The front of a small toy robot rides on a twin-wheel caster, and this is the upper half of its carrier. Measured from the swivel axis and the floor, it meets a round lower half, 18.3 mm in radius, at a height of 7.5 mm. Between the halves lies a 3 × 20 mm wheel pin, level and 6.5 mm behind the axis. Its two wheels are 15 mm across and 5 mm wide at the hub, centred 5.6 mm to each side. A 3 × 24 mm steel kingpin stands on the axis with its foot at 9.5 mm and carries up to 6 N. Screws come up from below at 11.3 mm to each side and 4 mm ahead. The chassis is at 17.7 mm, and other parts leave a radius of 20 mm. It runs on indoor floors; 60,000 are needed a year.

The dome has to pass the wheels' load into the kingpin within 10 mm of height. I mould it in ABS as a cap 9.5 mm high with a 1.4 mm wall. Its roof is 15.6 mm above the floor inside, which clears the wheels by 0.6 mm, and its top stays 0.7 mm under the chassis.

The kingpin is pressed 7.5 mm deep into a 2.96 mm blind hole, so its foot rests on a 1.4 mm floor and can't work downward. At 6 N and 6.5 mm of trail the pin sees 39 N mm, which that depth holds easily.

Four saddles hang from the roof and hold the upper half of the wheel pin, one on each side of each wheel. They stand about 0.2 mm off the hubs and so also keep the wheels in place. Two 4.6 mm bosses take the screws. Everything draws along the swivel axis, so a two-plate mould is enough.

The model, in CadQuery:

```python
"""Carrier dome. The caster's upper half, with the kingpin's seat"""

from math import radians, tan
import cadquery as cq

FINE_DRAFT = 0.6  # on ribs, bosses and bores
PLAY = 0.15  # a side, between mouldings
SCREW_D = 2.3
PILOT = 1.85
CLEAR = 2.6
BOSS_D = 2 * SCREW_D
TRAIL = 6.5
WHEEL_D = 15
WHEEL_PIN, SADDLES = (3, 20), ((1.8, 2.9, 1), (8.3, 11.3, 3.5))  # the saddles' inner face, outer face and front
KINGPIN, KINGPIN_Z, KINGPIN_BOSS_D = (3, 24), 9.5, 6  # greased; its end carries the weight, so the caster swivels at 2 mN m
CARRIER_R = 18.3
CARRIER_TOP = 17
CARRIER_WALL = 1.4
CARRIER_SCREWS = [(way * 11.3, -4, 0, 7.5) for way in (1, -1)]
PRESS = 0.08

PIN_Z = WHEEL_D / 2
ROOT = CARRIER_TOP - 0.7  # ribs and bosses end inside the dome's top wall


def turned(profile, x=0, y=0):
    """A profile of (radius, z) revolved about an upright axis."""
    plane = cq.Plane(origin=(x, y, 0), xDir=(0.8, 0.6, 0), normal=(0.6, -0.8, 0))
    return cq.Workplane(plane).polyline(profile).close().revolve(360, (0, 0), (0, 1))


def rib(x0, x1, y0, y1, tip, root):
    """A wall of this plan at its tip, thickening toward its root."""
    width, depth = abs(x1 - x0), abs(y1 - y0)
    growth = 2 * (root - tip) * tan(radians(FINE_DRAFT))
    return (
        cq.Workplane("XY", origin=((x0 + x1) / 2, (y0 + y1) / 2, tip))
        .rect(width, depth)
        .workplane(offset=root - tip)
        .rect(width + growth, depth + growth)
        .loft(ruled=True)
    )


def peg(x, y, d, tip, root):
    """A round post, d across at its tip and thickening toward its root."""
    root_r = d / 2 + (root - tip) * tan(radians(FINE_DRAFT))
    return turned([(0, tip), (d / 2, tip), (root_r, root), (0, root)], x, y)


def pilot(x, y, meet, end):
    """Pilot hole with its lead-in."""
    end_r = PILOT / 2 - (end - meet) * tan(radians(FINE_DRAFT))
    return turned(
        [(0, meet - 1), (CLEAR / 2, meet - 1), (CLEAR / 2, meet), (PILOT / 2, meet + 0.5), (end_r, end), (0, end)],
        x, y,
    )


def wheel_pin_bore():
    d, length = WHEEL_PIN
    plane = cq.Plane(origin=(-length / 2 - PLAY, TRAIL, PIN_Z), xDir=(0, 0, -1), normal=(1, 0, 0))
    return cq.Workplane(plane).circle((d + 0.05) / 2).extrude(length + 2 * PLAY)


def carrier_room(wall):
    return turned([
        (0, PIN_Z - 1),
        (CARRIER_R + 0.1 - wall, PIN_Z - 1),
        (CARRIER_R - 0.7 - wall, CARRIER_TOP - wall),
        (0, CARRIER_TOP - wall),
    ])


# The shell, open at the wheel pin's height
above_pin = cq.Workplane("XY", origin=(0, 0, PIN_Z)).rect(60, 60).extrude(20)
dome = carrier_room(0).intersect(above_pin).cut(carrier_room(CARRIER_WALL))

# Screw bosses, saddles and the kingpin's boss
for x, y, _, _ in CARRIER_SCREWS:
    dome = dome.union(peg(x, y, BOSS_D, PIN_Z, ROOT))
for inner, outer, front in SADDLES:
    for way in (1, -1):
        dome = dome.union(rib(way * inner, way * outer, front, TRAIL + 3, PIN_Z, ROOT))
dome = dome.union(peg(0, 0, KINGPIN_BOSS_D, KINGPIN_Z - CARRIER_WALL, ROOT))

# Pilot holes and the wheel pin's bore
for x, y, _, end in CARRIER_SCREWS:
    dome = dome.cut(pilot(x, y, PIN_Z, PIN_Z + end))
dome = dome.cut(wheel_pin_bore())

# The kingpin's seat, with its lead-in
r = (KINGPIN[0] - PRESS / 2) / 2
dome = dome.cut(turned([
    (0, KINGPIN_Z),
    (r, KINGPIN_Z),
    (r, CARRIER_TOP - 0.4),
    (r + 0.4, CARRIER_TOP),
    (0, CARRIER_TOP),
]))

result = dome
```
